The upper and lower skins of a drone's wing meet edge to edge along the leading edge, and need something behind the joint to line them up and be bonded to. With the leading edge as datum, the skins are 1.1 mm thick; 6 mm back, the outside stands about 8 mm above and 3 mm below the joint plane, and this nose shape stays nearly the same over the 853 mm between root rib and wing tip. The wing's other ribs can be cut back to leave room ahead of them, the skins see -10 to 50 °C, and 150 aircraft a year have two such wings each.

The backing has to fill a curved nose and give each skin a lap. I print it in ASA, the same plastic as the skins, so they grow together and the glue line isn't sheared by heat.

Since the nose hardly changes, I draw the section at mid-span and use it everywhere. Five lengths of 170.4 mm fill each wing with 0.3 mm between them. That makes ten identical pieces per aircraft, 1,500 a year, short enough to print easily.

The section follows both skins with a 0.15 mm glue line and ends in a flat back 10 mm behind the leading edge. Its top is cut level 8 mm above the joint plane, so the upper skin still has a good lap. The flat back is the printing face. Two walls and a sparse filling keep it light, as it carries only the joint.

The part in CadQuery (millimetres):

```python
"""Wing strip. One length of the strip that both skins lap at the leading edge, which is x = 0; x is forward, z up, and the joint plane is z = -8."""

import math
import cadquery as cq

BOND = 0.15
WING_WALL = 1.1
SKIRT = 4
PARTING = -8
ROOT_Y = 357
CHORD = [0, 0.008, 0.03, 0.07, 0.13, 0.21, 0.31, 0.43, 0.56, 0.69, 0.81, 0.92, 1]
WING_FOIL = {1: [0, 0.17, 0.36, 0.56, 0.75, 0.91, 1, 0.96, 0.8, 0.57, 0.36, 0.16, 0],
             -1: [0, 0.36, 0.66, 0.88, 1, 0.95, 0.83, 0.685, 0.53, 0.37, 0.23, 0.096, 0]}
EDGE = 0.8  # half the trailing edge's thickness
WING_GAP = 1.2  # the centre wing's skin grows by 1 mm a side in 30 K
OUTER_ROOT, OUTER_TIP = (ROOT_Y + WING_GAP, 0, -230, 23.5, 4.5), (1222, -8, -188, 20.5, 4.1)  # one nose section from root to tip
STRIP_DEPTH = 10
STRIP_COUNT = 5
RIB_T = 3
SPIGOT = 7


def inset(row, wall):
    """A section's points (x, height) moved in by a wall's thickness."""
    points = []
    for j, (x, z) in enumerate(row):
        before, after = row[max(j - 1, 0)], row[min(j + 1, len(row) - 1)]
        dx, dz = after[0] - before[0], after[1] - before[1]
        length = math.hypot(dx, dz)
        points.append((x - wall * dz / length, z + wall * dx / length))
    return points


def foil(chord, height, shares):
    return [(-chord * c, height * s + EDGE * c) for c, s in zip(CHORD, shares)]


STRIP_FROM = OUTER_ROOT[0] + RIB_T + 0.3
STRIP_PITCH = (OUTER_TIP[0] - SPIGOT - STRIP_FROM) / STRIP_COUNT
HALF_LENGTH = (STRIP_PITCH - 0.3) / 2

# the section halfway along the outer wing
_, front, rear, up, down = [(a + b) / 2 for a, b in zip(OUTER_ROOT, OUTER_TIP)]


def half_strip(side, height, bottom, top):
    """The strip above (side 1) or below (-1) the parting, between two levels."""
    wall = WING_WALL + BOND
    points = [(x, PARTING + side * z) for x, z in inset(foil(front - rear, height, WING_FOIL[side]), wall)]
    foot = PARTING - side * (SKIRT + wall)
    room = (
        cq.Workplane("XY", origin=(0, 0, bottom))
        .box(2 * STRIP_DEPTH, 4 * HALF_LENGTH, top - bottom, centered=(True, True, False))
    )
    return (
        cq.Workplane("XZ")
        .spline(points, parameters=list(range(len(points))))
        .lineTo(points[-1][0], foot)
        .lineTo(points[0][0], foot)
        .close()
        .extrude(HALF_LENGTH, both=True)
        .intersect(room)
    )


upper = half_strip(1, up, PARTING, 0)
lower = half_strip(-1, down, -40, PARTING)

result = upper.union(lower)
```
